Design the arm that carries a scissor jack's saddle from the side joint. Its two pins are 137 mm apart, and it takes 5,550 N of compression along the line between them while it swings through 81 degrees.

- Saddle end: a 9 mm pin between walls 35.0 mm apart, with the saddle's underside 25 mm above the pin. An identical arm, turned end for end, meshes with it on a pin 35 mm away. A 2.28 mm plate with three teeth, tips at 20.5 mm radius, is welded inside each side. Counted downward from the line to the side joint, the teeth point to 77, 129 and 180 degrees on one side and to 103, 154 and 206 on the other.
- Side joint: a 22 mm pin, between lower-arm faces 35.0 mm apart. A screw crosses the pin and carries a 27 mm washer that must fit between this arm's sides.
- Closed, the arm folds down into the lower arm, which is 35.4 mm wide inside.

Yearly need: 400,000.

Two widths bracket this arm: 35.0 mm between its neighbours and 27 mm for the washer inside. A channel 34.2 mm wide in 2.28 mm sheet leaves 0.4 mm on each outer side and 29.7 mm between the ears. It opens downward, so it folds into the lower arm.

The material is S355, pressed in a progressive die and painted black. Inside bend radius is 2.5 mm, more than the sheet's thickness. A rib sunk 1 mm into each wall stiffens it without adding width. The toothed ends match the plates, half a pitch apart from wall to wall, so one pressing serves left and right.

The web lies 19.5 mm from the saddle pin, which leaves room under the saddle. It ends 29 mm short of the side joint to clear the washer. From there the walls alone carry the load, at a nominal 57 MPa. The corner where the web ends raises this locally, so that is the place to watch in the load test. The web also has two 9 mm holes.

The part in OpenSCAD (millimetres):

```openscad
// Upper arm, drawn upside down: the saddle pin is at x = 0, and z = 0 is the web's outer face.

$fn = 96;

ARM_L = 137;                        // between an arm's holes
EAR_R = 20.5;
T = 2.28;                           // sheet of arms and base, 13 gauge
BEND_R = 2.5;
PLAY = 0.3;                         // across a trunnion's hole
GAP = 0.4;                          // between neighbouring walls
COLLAR_H = 1.2;                     // drawn collars in the ears space the lower arm from the upper
LOWER_HALF = 21;
HALF = LOWER_HALF - T - COLLAR_H - GAP;
PIVOT_H = 19.5;
EAR_H = 17;
WEB_X = [-2, 108];
DEPTH = [30, 35];
FIRST_TOOTH = [4, 3];
TOOTH_STEP = 360 / 14;              // tooth to gap; the two walls differ by one step, so that like arms mesh
TOOTH_APEX = 42;                    // where the flanks would meet; they clear by 0.3, and stay free when the load takes up the pivots' play
GAP_APEX = 11;
TOOTH_R = 3.7;                      // a welded plate doubles the teeth to the width of a drawn rim
GAP_R = 3;
RIB_X = 66;
RIB_L = 95;
RIB_W = 7;
RIB_H = 1;
LIP_X = 12;
NECK_R = 8;
WEB_HOLE_D = 9;
WEB_HOLE_X = [22, 75];
RIVET_HOLE = 9.2;
PIN_D = 22;

FOOT = BEND_R + T;                  // top of the bends
TILT = asin((PIVOT_H - EAR_H) / ARM_L);  // the web's angle to the line through the holes
EAR = [ARM_L * cos(TILT), EAR_H];

ARC_STEPS = 24;
EPS = 0.01;


// A point on the wall's free edge.
function edge_at(x) = [x, DEPTH[0] + (DEPTH[1] - DEPTH[0]) * x / ARM_L];

// Corners of three teeth round a pivot, from gap to gap; the first tooth points along angle.
function teeth(angle) = [
    for (k = [-1:5])
        let (r = k % 2 == 0 ? TOOTH_APEX : GAP_APEX, a = angle + k * TOOTH_STEP)
        [r * cos(a), PIVOT_H + r * sin(a)]
];

// Arc of radius r that rounds the corner p between its neighbours a and b.
function rounded(a, p, b, r) =
    let (
        u = (a - p) / norm(a - p),
        v = (b - p) / norm(b - p),
        half = acos(u * v) / 2,
        centre = p + (u + v) / norm(u + v) * r / sin(half),
        from = p + u * r / tan(half) - centre,
        start = atan2(from[1], from[0]),
        sweep = sign(cross(v, u)) * (180 - 2 * half)
    )
    [
        for (i = [0:ARC_STEPS])
            let (t = start + sweep * i / ARC_STEPS)
            centre + r * [cos(t), sin(t)]
    ];

// One wall above its bend: the teeth round the pivot, and the ear.
module wall_outline(first_tooth) {
    start = [WEB_X[0], FOOT];
    corners = teeth(first_tooth * TOOTH_STEP - TILT);
    path = concat([edge_at(LIP_X)], corners, [start]);
    toothed = [
        for (i = [1:len(corners)])
            each rounded(path[i - 1], path[i], path[i + 1], i % 2 == 1 ? GAP_R : TOOTH_R)
    ];
    polygon(concat(
        [start, [EAR[0], FOOT], edge_at(EAR[0]), edge_at(LIP_X)],
        toothed
    ));

    translate(EAR) circle(EAR_R, $fn = 192);

    // Fillet between the ear and the wall's foot
    neck = [
        EAR[0] - sqrt(pow(EAR_R + NECK_R, 2) - pow(EAR_H - FOOT + NECK_R, 2)),
        FOOT - NECK_R
    ];
    difference() {
        polygon([neck, EAR, [neck[0], FOOT]]);
        translate(neck) circle(NECK_R);
    }
}

// Section of the channel's outside or inside, with bends of radius r.
module channel_section(r, top) {
    side = HALF - FOOT;
    hull() {
        for (y = [-side, side])
            translate([y, FOOT]) circle(r);
        translate([-side - r, FOOT]) square([2 * (side + r), top - FOOT]);
    }
}

// Web and bends; the sides run up into the walls
module web() {
    translate([WEB_X[0], 0, 0])
        rotate([90, 0, 90])
            linear_extrude(WEB_X[1] - WEB_X[0])
                difference() {
                    channel_section(FOOT, 2 * FOOT);
                    channel_section(BEND_R, 2 * FOOT + 1);
                }
}

module wall(side, first_tooth) {
    translate([0, side > 0 ? HALF : T - HALF, 0])
        rotate([90, 0, 0])
            linear_extrude(T)
                wall_outline(first_tooth);
}

// Tapered slot that rises inwards from a depth below the wall's outer face.
module rib(side, depth) {
    translate([RIB_X * cos(TILT), side * (HALF - depth), PIVOT_H - RIB_X * sin(TILT)])
        rotate([side * 90, TILT, 0])
            hull()
                for (x = [-1, 1] * (RIB_L - RIB_W) / 2)
                    translate([x, 0, -EPS])
                        cylinder(h = RIB_H + EPS, r1 = RIB_W / 2 + RIB_H + EPS, r2 = RIB_W / 2);
}

difference() {
    union() {
        web();

        // Ribbed walls
        for (i = [0, 1]) {
            side = [-1, 1][i];
            wall(side, FIRST_TOOTH[i]);
            rib(side, T);
        }
    }

    // Grooves behind the ribs
    for (side = [-1, 1])
        rib(side, 0);

    // Holes for the rivet and the pin
    translate([0, 0, PIVOT_H])
        rotate([90, 0, 0])
            cylinder(h = 4 * HALF, d = RIVET_HOLE, center = true);
    translate([EAR[0], 0, EAR[1]])
        rotate([90, 0, 0])
            cylinder(h = 4 * HALF, d = PIN_D + PLAY, center = true, $fn = 192);
    for (x = WEB_HOLE_X)
        translate([x, 0, 0])
            cylinder(h = 4 * T, d = WEB_HOLE_D, center = true);
}
```
